Please design the fixed axle that a tool magazine's disc turns on. It stands out horizontally from the machined boss of an iron body; take the boss face as zero and count forwards.

Behind zero the boss has a Ø50 bore, 38 deep. Round it are six M8 threads on a Ø78 circle. In front, two 6208 bearings (40 × 80 × 18) sit in the disc's hub at 22 to 40 and at 70 to 88, with a spacer between their inner rings. A KM8 nut (M40 × 1.5) with an MB8 tab washer clamps them from the front. The hub's back face turns at 22, so nothing fixed may stand in its way there.

Worst load: 120 kg of tools centred 282 in front of the boss, and 40 kg of disc and pots at about 60. The 24 pots hinge on the disc at radius 287, 13 in front of the boss. In the lower half their tools, of 7 kg at most, tip them back onto a fixed track at radius 333, which pushes them and the disc forwards. The disc turns slowly, with frequent stops. 600 a year.

Everything here is round and concentric, so the axle is turned from C45, with the holes and the tab slot milled.

The weight alone bends it most just behind the rear bearing, 22 mm from the boss: 1,177 N × 0.26 m + 392 N × 0.038 m = 321 N m. On Ø40 that is 51 MPa.

The track bends it the other way, and harder. Under a 7 kg tool at the very bottom it pushes with 68.7 N × 269 mm / 46 mm = 402 N. To both sides the push and its distance below the axle each fall with the cosine, so with such tools in only the ten lowest pots it comes to 402 N × 0.333 m × 5.97 = 799 N m. Less 193 N m from the weight, 606 N m are left, or 96 MPa.

When these pots reach the top, only the weight is left and the bending reverses, to 31 MPa. A sharp corner at the Ø50 shoulder does not suit a reversing load: with the 0.2 mm or so that a pointed tool leaves, the stress there would swing by about ±200 MPa, which is all that turned C45 bears. So the corner has a radius of 0.8 mm, which the bearing ring's chamfer clears, and the stress swings by about ±150 MPa.

A Ø100 flange, 15 thick, spreads the moment over the boss. A Ø49.98 spigot, 32 long, centres it. The six screw heads are sunk in the flange, so they stay clear of the turning hub 7 mm in front. A Ø50 shoulder at 22 stops the rear inner ring. The bearing seat is 39.99, so the rings slide on; they can, because the outer rings are the ones that turn. The front end has the M40 × 1.5 thread, a relief behind it and a 7 mm slot for the washer's tab.

The part in FreeCAD (millimetres):

```python
"""Disc shaft. z runs back into the body: the boss face is at z = 132, and the front end at z = 32."""

import math
import FreeCAD as App
import Part
from FreeCAD import Vector

BOSS_Y = 132
SPIGOT_D = 50
HUB_Y0 = 44
HUB_Y1 = 110
SHAFT_Y0, SHAFT_Y1, SHAFT_FLANGE, SHAFT_FLANGE_Y, TAB_W, TAB_FLOOR = 32, 164, 100, 117, 7, 17.5
SHOULDER_R = 0.8  # the chamfer of the 6208's inner ring clears it
UP = Vector(0, 0, 1)
DOWN = Vector(0, 0, -1)


def polar(r, angle):
    return r * math.cos(math.radians(angle)), r * math.sin(math.radians(angle))


def circle_of(centre, r, count, start=0):
    return [centre + Vector(*polar(r, start + 360 / count * k), 0) for k in range(count)]


SHAFT_SCREWS = circle_of(Vector(0, 0, BOSS_Y - 6), 39, 6, 30)


def bore(d, z0, z1, places):
    """Round bores from z0 to z1, measured down from each place."""
    return [Part.makeCylinder(d / 2, z1 - z0, p + DOWN * z0, DOWN) for p in places]


def turned(points):
    """Revolves an outline of (diameter, z) about z."""
    corners = [Vector(d / 2, 0, z) for d, z in points]
    return Part.Face(Part.makePolygon(corners + corners[:1])).revolve(Vector(0, 0, 0), UP, 360)


def stepped(start, steps, lead=0.5):
    """A shaft from z = start through steps of (diameter, z where it ends), both ends chamfered."""
    points, z = [], start
    for d, end in steps:
        points, z = points + [(d, z), (d, end)], end
    first, last = steps[0][0], steps[-1][0]
    return turned([(0, start), (first - 2 * lead, start), (first, start + lead), *points[1:-1],
                   (last, z - lead), (last - 2 * lead, z), (0, z)])


def key_seat(width, floor, z0, z1):
    """A round-ended keyway on the +x side of a shaft."""
    r = width / 2
    low, high = z0 + r, z1 - r
    outline = Part.Wire([
        Part.LineSegment(Vector(floor, r, low), Vector(floor, r, high)).toShape(),
        Part.Arc(Vector(floor, r, high), Vector(floor, 0, z1), Vector(floor, -r, high)).toShape(),
        Part.LineSegment(Vector(floor, -r, high), Vector(floor, -r, low)).toShape(),
        Part.Arc(Vector(floor, -r, low), Vector(floor, 0, z0), Vector(floor, r, low)).toShape(),
    ])
    return Part.Face(outline).extrude(Vector(20, 0, 0))


shaft = stepped(SHAFT_Y0, [(40, HUB_Y0 - 1), (37.7, HUB_Y0 + 2), (39.99, HUB_Y1), (50, SHAFT_FLANGE_Y), (SHAFT_FLANGE, BOSS_Y),
                           (SPIGOT_D - 0.02, SHAFT_Y1)], 1.2)  # KM 8 thread, shaft seat 6208
corner = [e for e in shaft.Edges
          if abs(e.CenterOfMass.z - HUB_Y1) < 0.01 and isinstance(e.Curve, Part.Circle) and e.Curve.Radius < 21]
shaft = shaft.makeFillet(SHOULDER_R, corner)  # the bending reverses here
shaft = shaft.cut(key_seat(TAB_W, TAB_FLOOR, HUB_Y0 - 20, HUB_Y0 + 4))  # for the tab of the MB8 washer
shaft = shaft.cut(bore(9, -7, 0, SHAFT_SCREWS))
shaft = shaft.cut(bore(14.5, 0, 10, SHAFT_SCREWS))

result = shaft
Part.show(result)
```
